- Closes the rear mouth of a robot's cast base and carries everything that plugs in there.
- Mouth: 150 × 124 mm, corner radius 8, with a flat rim at least 18 mm wide all round and a rubber gasket on it.
- Outside go:
  - two heavy connectors, each with a 35 × 82 cut-out and four M4 screws on 32 × 103; their levers are 57 wide
  - a battery box 40 × 60, with two M3 screws 48 apart and a lead through its middle
  - six push buttons, M12 × 0.75 thread, 14 mm heads, screwed into the plate
  - an air union, M12 × 1, 17 mm head, screwed into the plate
- Inside goes a circuit board 44 × 46 on four M3 posts, 36 × 38 apart. It must clear the mouth's edge.
- An earth lug needs an M4 screw on bare metal.
- Splashed water and sand. A fitter pushes a hood home with about 100 N.
- 400 a year.

Everything has to fit on one flat sheet, so the layout decides this part. It is laser cut from 4 mm S235, 186 × 160 mm, which covers the rim. Four millimetres also gives an M4 thread more than five turns, so the connectors need no nuts behind the plate.

The connectors stand upright, 62 apart, which leaves 5 mm between their levers. The right-hand strip takes the battery box on top, the air union below it, then the buttons in two columns at 20 mm pitch, with 6 mm between heads. The board sits partly behind the battery box and clears the mouth by 6 mm.

Eight M5 screws, one at each corner and one in the middle of each side, press the gasket at steps of 85 mm at most. The threads for the board's four posts and the earth screw run right through the plate, though, and three of these five come out in the open, where splashed water can creep in along them. So all five get thread sealant: the posts on their studs, the earth screw in its hole from outside, which keeps the sealant off the bare metal under the lug. A post or earth screw that has been out needs fresh sealant. The plate is deburred and powder coated, with the contact places masked.

The part in CadQuery (millimetres):

```python
"""Connector plate."""

import cadquery as cq


def corners(w, h, x=0, y=0):
    return [(x + a * w / 2, y + b * h / 2) for a, b in ((1, 1), (-1, 1), (-1, -1), (1, -1))]


def pad(w, h, r, t, spots):
    """Rectangular blocks on XY with round corners."""
    return cq.Workplane("XY").pushPoints(spots).rect(w, h).extrude(t).edges("|Z").fillet(r)


CLEAR = {5: 5.5}

# bolts: spots, m
PANEL, PANEL_T = (186, 160, 8), 4
PANEL_BOLTS = ([*corners(170, 144), (0, 72), (0, -72), (85, 0), (-85, 0)], 5)
SOCKETS, SOCKET_CUT, SOCKET_HOLES = [(-56, 0), (6, 0)], (35, 82, 3), (32, 103)  # heavy connectors of size 16B: power and brakes, encoders and signals
SOCKET_BOLTS = ([p for x, y in SOCKETS for p in corners(*SOCKET_HOLES, x, y)], 4)
BATTERY_AT = (58, 42)
BATTERY_BOLTS = ([(BATTERY_AT[0], BATTERY_AT[1] + v) for v in (-24, 24)], 3)
BATTERY_LEAD_D = 8
BUTTONS_AT = [(x, y) for x in (47, 67) for y in (-14, -34, -54)]  # one brake release for each axis, J1 to J6
BUTTON_M = 12  # tapped M12 x 0.75; drawn at the thread's full diameter, as all threads here
AIR_AT = (62, 2)
AIR_M = 12  # tapped M12 x 1
EARTH_AT = (31, -8)
EARTH_SCREW = ([EARTH_AT], 4)
BOARD_AT = (47, 33)
BOARD_HOLES = corners(36, 38)
BOARD_POSTS = ([(BOARD_AT[0] + x, BOARD_AT[1] + y) for x, y in BOARD_HOLES], 3)  # these and the earth screw go in with thread sealant

plate = pad(*PANEL, PANEL_T, [(0, 0)]).cut(pad(*SOCKET_CUT, PANEL_T, SOCKETS))

panel_spots, panel_m = PANEL_BOLTS
for spots, d in (
    (panel_spots, CLEAR[panel_m]),
    SOCKET_BOLTS,
    BATTERY_BOLTS,
    BOARD_POSTS,
    EARTH_SCREW,
    ([BATTERY_AT], BATTERY_LEAD_D),
    (BUTTONS_AT, BUTTON_M),
    ([AIR_AT], AIR_M),
):
    plate = plate.faces(">Z").workplane(origin=(0, 0, PANEL_T)).pushPoints(spots).hole(d)

result = plate
```
